- Screws under the valve seat of an air filter regulator. It guides the valve's poppet, carries the filter sleeve and leads clean air from inside the sleeve up to the valve.
- Levels count down from the seat's lower face.
- Seat: M14 × 1 female thread, 5 mm deep. A loose swirl ring round it, 17.2 mm bore, 20.2 mm outside, ends at 0 and must be kept up.
- Poppet: 7.8 mm piston with a 1.5 mm O-ring in a 5.5 mm groove, centred at 7.5 mm. Its lower edge is at 10 mm when shut and may drop 2.5 mm. It enters from above.
- Return spring: 6.3 mm outside, foot at 22.5 mm.
- Filter sleeve: 20 × 15 mm, from 2 to 20 mm.
- Baffle: M12 × 1 female thread, 18 to 25 mm, unscrewed by hand; the holder must stay tight.
- Air passage: over 39 mm².
- Oily air at 16 bar outside; possibly none under the piston.
- 50,000 a year.

One part has to hold the seat thread, poppet bore, sleeve and baffle thread in line, so I mould it in acetal, which also gives the O-ring a smooth bore.

The bore is 8 mm, which squeezes the ring by 17%. Its mouth opens at 20° to 8.7 mm, wider than the ring's 8.5 mm, so the ring slides in uncut. At 12.5 mm down the bore steps in to 6.8 mm. That shoulder stops the piston, and the narrower bore below guides the spring.

Two windows, 8 × 3.5 mm each, give 56 mm² against the 39 mm² asked for. The cup wall is 2 mm beside the piston: 1.6 × 6 / 2 = 4.8 MPa of compression at 16 bar.

The 20 mm flange holds up the swirl ring and seats the sleeve. Its two flats, 18 mm apart, take a spanner, so the holder can be made much tighter than the hand-tight baffle.

Windows and flats face the way the two mould halves part. The bore only widens upward, so one core draws out.

The part in CadQuery (millimetres):

```python
"""Filter holder."""

from math import radians, tan
import cadquery as cq

PORT_Z = 125
LEAD_IN, LEAD_ANGLE = 1, 20  # the cone that eases an O-ring into its place, to ISO 3601-2
HOLDER_THREAD = (14, 1)
BAFFLE_THREAD = (12, 1)
ROOF = -11
SEAT_D = 8
SEAT_LIP = 2
SEAT_L = 13
STROKE = 2
OVERTRAVEL = 0.5
PISTON_TOP = -16
PISTON_END = -21
HOLDER_FLANGE, HOLDER_AF, HOLDER_GRIP, CUP_FLOOR, CUP_END = 2, 18, 4.5, -22.5, -24
ELEMENT_D = 20


def lean(height, angle):
    return height * tan(radians(angle))


ROOF_Z = PORT_Z + ROOF
SEAT_Z, HOLDER_Z = ROOF_Z - SEAT_LIP, ROOF_Z - SEAT_L
PISTON_STOP = SEAT_Z + PISTON_END - STROKE - OVERTRAVEL - HOLDER_Z
CUP_RIM = SEAT_Z + PISTON_TOP - HOLDER_Z - 0.5
HOLDER_BORE = [(0, CUP_FLOOR), (3.3, CUP_FLOOR), (3.4, PISTON_STOP), (SEAT_D / 2, PISTON_STOP), (SEAT_D / 2, CUP_RIM - LEAD_IN),
               (SEAT_D / 2 + lean(LEAD_IN, LEAD_ANGLE), CUP_RIM), (4.6, CUP_RIM + 1), (5, 0), (5.5, HOLDER_GRIP)]

# Guides the poppet and carries element and baffle
thread, cup = HOLDER_THREAD[0] / 2, BAFFLE_THREAD[0] / 2
holder = (
    cq.Workplane("XZ")
    .polyline([*HOLDER_BORE, (thread - 0.6, HOLDER_GRIP), (thread, HOLDER_GRIP - 0.6), (thread, 0), (ELEMENT_D / 2, 0), (ELEMENT_D / 2, -HOLDER_FLANGE),
               (cup, -HOLDER_FLANGE), (cup, CUP_END + 0.6), (cup - 0.6, CUP_END), (0, CUP_END)])
    .close()
    .revolve(360, (0, 0, 0), (0, 1, 0))
    .edges(cq.selectors.NearestToPointSelector((0, 0, CUP_RIM - LEAD_IN)))
    .fillet(1)
)
# Spanner flats, to tighten it well beyond the hand-tight baffle
flats = (
    cq.Workplane("XY", origin=(0, 0, -HOLDER_FLANGE))
    .pushPoints([(HOLDER_AF / 2 + 1, 0), (-HOLDER_AF / 2 - 1, 0)])
    .box(2, ELEMENT_D, HOLDER_FLANGE, centered=(True, True, False))
)
# Windows from the element's inside to the poppet
windows = (
    cq.Workplane("XY", origin=(0, 0, CUP_RIM))
    .box(ELEMENT_D, 8, -CUP_RIM - HOLDER_FLANGE, centered=(True, True, False))
)

result = holder.cut(flats).cut(windows)
```
